- Wanted: the rear post of a wafer robot's frame. It ties the top plate to the bottom plate, opposite a stiffer post that carries the lift's rails, and holds the rear seam of two sheet covers.
- Datum: column axis and the bottom plate's upper face, +y to the rear.
- The plates' facing sides are 677 mm apart. Each plate has two M6 screws at (±17, 126), which reach up to 10.5 mm in.
- Covers: inside radius 135 mm. Their M3 screws stand at x = ±8, at heights of 4, 209, 414 and 619 mm, and reach 4.1 mm in.
- A cable bracket seats on a face at y = 119, with two M4 screws at x = ±17, 335 mm up.
- Load: when the robot is lifted by its top plate, at worst all 363 N hang on this post.
- 300 a year, for dry cleanroom air.

The post needs the same section over its whole length: a round back for the covers, a flat front for the bracket and metal for the end screws. An extrusion in 6063-T6 gives all three without milling along 677 mm. Only the ends are milled, to the opposite post's length, so that the plates lie parallel.

- The section is 48 mm wide, from the flat at y = 119 to a back of 135 mm radius.
- A groove, 22 mm wide and 10 mm deep, runs down the front. It saves 0.4 kg (220 mm² x 677 mm), and the cover screws' threads run out into it through about 5.8 mm of wall.
- The groove leaves a 13 mm wide leg on each side. Each takes an M6 thread, 12 mm deep, with 3 mm of metal towards the groove.
- Strength does not set the size: at the bracket's threads, 363 N on about 420 mm² is 0.9 N/mm².

The part in CadQuery (millimetres):

```python
"""Rear strut."""

import math
import cadquery as cq

PITCH = {3: 0.5, 4: 0.7, 5: 0.8, 6: 1.0, 8: 1.25, 30: 1.5}  # metric threads, coarse up to M8


def polar(r, degrees, centre=(0, 0)):
    return centre[0] + r * math.cos(math.radians(degrees)), centre[1] + r * math.sin(math.radians(degrees))


def pair_of(x, y):
    return [(-x, y), (x, y)]


BODY_D = 273
BODY_H = 724
COVER_T = 1.5
FRAME_R = BODY_D / 2 - COVER_T
BASE_T = 13
BOTTOM_T = 12
DECK_Z = BASE_T + BOTTOM_T
TOP_T = 12
TOP_LIP = 10
TOP_H = TOP_T + TOP_LIP
CEILING_Z = BODY_H - TOP_H
FRAME_H = CEILING_Z - DECK_Z
STRUT_W, STRUT_Y, STRUT_GROOVE = 48, 119, (22, 10)
STRUT_BOLTS = pair_of(17, 126)
COVER_ROWS = [29 + 205 * k for k in range(4)]
COVER_SCREW_OFF = 8
LOOP_FIXED_Z = 360


def tap(places, m, depth):
    """A blind thread, with its core hole three pitches deeper."""
    thread = places.circle(m / 2).extrude(depth)
    core = places.circle((m - PITCH[m]) / 2).extrude(depth + 3 * PITCH[m])
    return thread.union(core)


REAR_SCREW_ANGLES = [90 + side * math.degrees(COVER_SCREW_OFF / FRAME_R) for side in (-1, 1)]

half_w = STRUT_W / 2
half_groove = STRUT_GROOVE[0] / 2
groove_y = STRUT_Y + STRUT_GROOVE[1]
corner_y = math.sqrt(FRAME_R**2 - half_w**2)

strut = (
    cq.Workplane("XY")
    .moveTo(-half_w, STRUT_Y)
    .lineTo(-half_groove, STRUT_Y)
    .lineTo(-half_groove, groove_y)
    .lineTo(half_groove, groove_y)
    .lineTo(half_groove, STRUT_Y)
    .lineTo(half_w, STRUT_Y)
    .lineTo(half_w, corner_y)
    .threePointArc((0, FRAME_R), (-half_w, corner_y))
    .close()
    .extrude(FRAME_H)
    .edges("|Z")
    .fillet(1)
)

bolts = tap(cq.Workplane("XY").pushPoints(STRUT_BOLTS), 6, 12)
strut = strut.cut(bolts).cut(bolts.mirror("XY", (0, 0, FRAME_H / 2)))

for angle in REAR_SCREW_ANGLES:
    screws = (
        cq.Workplane(cq.Plane(origin=(0, 0, 0), xDir=(0, 0, 1), normal=(*polar(1, angle), 0)))
        .workplane(offset=FRAME_R)
        .pushPoints([(z - DECK_Z, 0) for z in COVER_ROWS])
        .circle(3 / 2)
        .extrude(-7)
    )
    strut = strut.cut(screws)

loop_places = cq.Workplane("ZX", origin=(0, STRUT_Y, 0)).pushPoints(
    [(LOOP_FIXED_Z - DECK_Z, x) for x, _ in STRUT_BOLTS]
)
strut = strut.cut(tap(loop_places, 4, 9.5))

result = strut
```
